Last gear of a wheel actuator, 100 a year. It drives the wheel through a flat torsion spring, and so twists 5 degrees either way against the output hub.

The datum is the spring's rear face; distances run backwards.

- Pinion: 15 teeth, module 0.8, shift +0.35, 34 mm away, from 0.8 to 6 mm. The gear needs 70 teeth.
- Spring: its rim, 47 to 54 mm across, lies on the gear; the arms inside it move. Two opposite 3 mm pins at 23.7 mm radius reach 3.8 mm in. With the spring at rest they stand 124 degrees anticlockwise from the stop's lugs, seen from the spring.
- Journal: bronze, 25.96 mm, from 3 to 6.7 mm, then a 31 mm flange.
- Stop: a disc on the hub, 33 mm across, from 0.3 to 3 mm, with two opposite lugs to 21 mm radius, 24 degrees wide. They must meet the gear at 5 degrees.

Torque is 7 N m, and 21 N m in a blow, which the lugs take. Greased.

The gear is 5 mm thick and meets the pinion over 4.2 mm. A blow puts 21 / 0.028 = 750 N on the teeth, about 530 MPa at the root, so it is 42CrMo4 hardened to 42 HRC.

The stop disc has to disappear inside it. A 36 mm pocket, 3.3 mm deep, takes the disc, and two notches take the lugs. They are 34 degrees wide: 24 for the lug and 5 each way. Taking the whole blow, each lug presses with 21 / (2 × 0.0195) = 540 N on 3 x 2.7 mm, about 66 MPa. Notch corners are rounded to 1.5 mm.

That leaves a 1.7 mm web. A 31 mm hub behind it lengthens the 26 mm bore to 3.2 mm and runs against the journal's flange with 0.2 mm of play.

The front is dished 0.3 mm inside 47 mm, so only the rim touches the spring. Pin holes are 3.02 mm, a slip fit; bore and pin holes are ground after hardening.

The model, in FreeCAD:

```python
"""Output gear. Z runs forward from the actuator's back face; the datum, the spring's rear face, is at z = 23."""

import math
import FreeCAD as App
import Part
from FreeCAD import Vector

ACT_T = 46
STAGES = ((0.5, 12, 50), (0.5, 12, 56), (0.6, 15, 45), (0.8, 15, 70))  # module, teeth of the pinion, teeth of the gear
SHIFT, PRESSURE_ANGLE, BACKLASH = 0.35, 20, 0.05  # pinions are shifted out, gears as much in
GEAR_Z = ((6, 9), (9.5, 12.5), (13, 17), (18, 23))
DOWEL_SLIP = 0.02
END_PLAY = 0.2
NUT_JOURNAL = 26
NUT_Z = (12.3, 16.3)
GEAR_HUB, GEAR_HUB_Z, GEAR_POCKET, GEAR_DISH, GEAR_RELIEF = 31, NUT_Z[1] + END_PLAY, 36, 47, 0.3
SPRING_Z = GEAR_Z[3][1]
SPRING_T = 5
SPRING_TWIST = 5
PIN_R = 23.7
PIN_ANGLE = 124
PIN_D = 3
OVERLOAD_T = 3
LUG_ANGLE = 24
LUG_NOTCH_R = 22.7
LUG_FILLET = 1.5
OVERLOAD_Z = SPRING_Z - OVERLOAD_T


def polar(r, angle, about=Vector(0, 0, 0)):
    return about + Vector(r * math.cos(math.radians(angle)), r * math.sin(math.radians(angle)), 0)


SPRING_PINS = [polar(PIN_R, PIN_ANGLE + 180 * k) for k in range(2)]


def disc(d, z, height, at=Vector(0, 0, 0)):
    return Part.makeCylinder(d / 2, height, at + Vector(0, 0, z))


def tip_diameter(module, teeth, shift):
    return module * (teeth + 2 + 2 * shift)


def gear_outline(module, teeth, shift):
    """Involute teeth, the first centred on +x."""
    pressure = math.radians(PRESSURE_ANGLE)
    pitch = module * teeth / 2
    base, tip = pitch * math.cos(pressure), tip_diameter(module, teeth, shift) / 2
    root = tip - 2.25 * module  # outside the base circle, so the involute reaches it
    involute = lambda a: math.tan(a) - a
    thick = module * (math.pi / 2 + 2 * shift * math.tan(pressure)) - BACKLASH
    half = lambda r: math.degrees(thick / 2 / pitch + involute(pressure) - involute(math.acos(base / r)))
    radii = [root + (tip - root) * k for k in (0, 0.15, 0.4, 0.7, 1)]
    edges = []
    for at in (360 / teeth * k for k in range(teeth)):
        flanks = []
        for s in (-1, 1):
            curve = Part.BSplineCurve()
            curve.interpolate([polar(r, at + s * half(r)) for r in radii])
            flanks.append(curve.toShape())
        tip_arc = Part.Arc(polar(tip, at - half(tip)), polar(tip, at), polar(tip, at + half(tip)))
        root_arc = Part.Arc(polar(root, at + half(root)), polar(root, at + 180 / teeth), polar(root, at + 360 / teeth - half(root)))
        edges += [flanks[0], tip_arc.toShape(), flanks[1], root_arc.toShape()]
    return Part.Face(Part.Wire(edges))


def sector(r, angle, fillet):
    """A sector about +x, from the journal's radius outward, with its outer corners rounded."""
    inner = NUT_JOURNAL / 2
    half = angle / 2
    turn = math.degrees(math.asin(fillet / (r - fillet)))
    side = math.sqrt((r - fillet) ** 2 - fillet ** 2)  # where the fillets meet the straight sides
    low, high = polar(r - fillet, turn - half), polar(r - fillet, half - turn)
    edges = [
        Part.LineSegment(polar(inner, half), polar(inner, -half)),
        Part.LineSegment(polar(inner, -half), polar(side, -half)),
        Part.Arc(polar(side, -half), polar(fillet, -half - 45 + turn / 2, low), polar(r, turn - half)),
        Part.Arc(polar(r, turn - half), polar(r, 0), polar(r, half - turn)),
        Part.Arc(polar(r, half - turn), polar(fillet, half + 45 - turn / 2, high), polar(side, half)),
        Part.LineSegment(polar(side, half), polar(inner, half)),
    ]
    return Part.Face(Part.Wire([e.toShape() for e in edges]))


def lug_notches():
    """Wider than the overload stop's lugs by the spring's twist each way."""
    notch = sector(LUG_NOTCH_R, LUG_ANGLE + 2 * SPRING_TWIST, LUG_FILLET).extrude(Vector(0, 0, SPRING_T))
    notch.translate(Vector(0, 0, OVERLOAD_Z - GEAR_RELIEF))
    return [notch, notch.rotated(Vector(0, 0, 0), Vector(0, 0, 1), 180)]


back, front = GEAR_Z[3]
gear = gear_outline(*STAGES[3][::2], -SHIFT).extrude(Vector(0, 0, front - back))
gear.translate(Vector(0, 0, back))
gear = gear.fuse(disc(GEAR_HUB, GEAR_HUB_Z, back - GEAR_HUB_Z))
gear = gear.cut(disc(NUT_JOURNAL, 0, ACT_T))

dish = disc(GEAR_DISH, front - GEAR_RELIEF, GEAR_RELIEF)  # keeps clear of the spring's arms
dish.rotate(Vector(0, 0, 0), Vector(0, 0, 1), PIN_ANGLE)  # puts the seam in a pin hole
gear = gear.cut(dish)
gear = gear.cut(disc(GEAR_POCKET, OVERLOAD_Z - GEAR_RELIEF, SPRING_T))
for notch in lug_notches():
    gear = gear.cut(notch)
for pin in SPRING_PINS:
    gear = gear.cut(disc(PIN_D + DOWEL_SLIP, back, front - back, pin))

result = gear.removeSplitter()
Part.show(result)
```
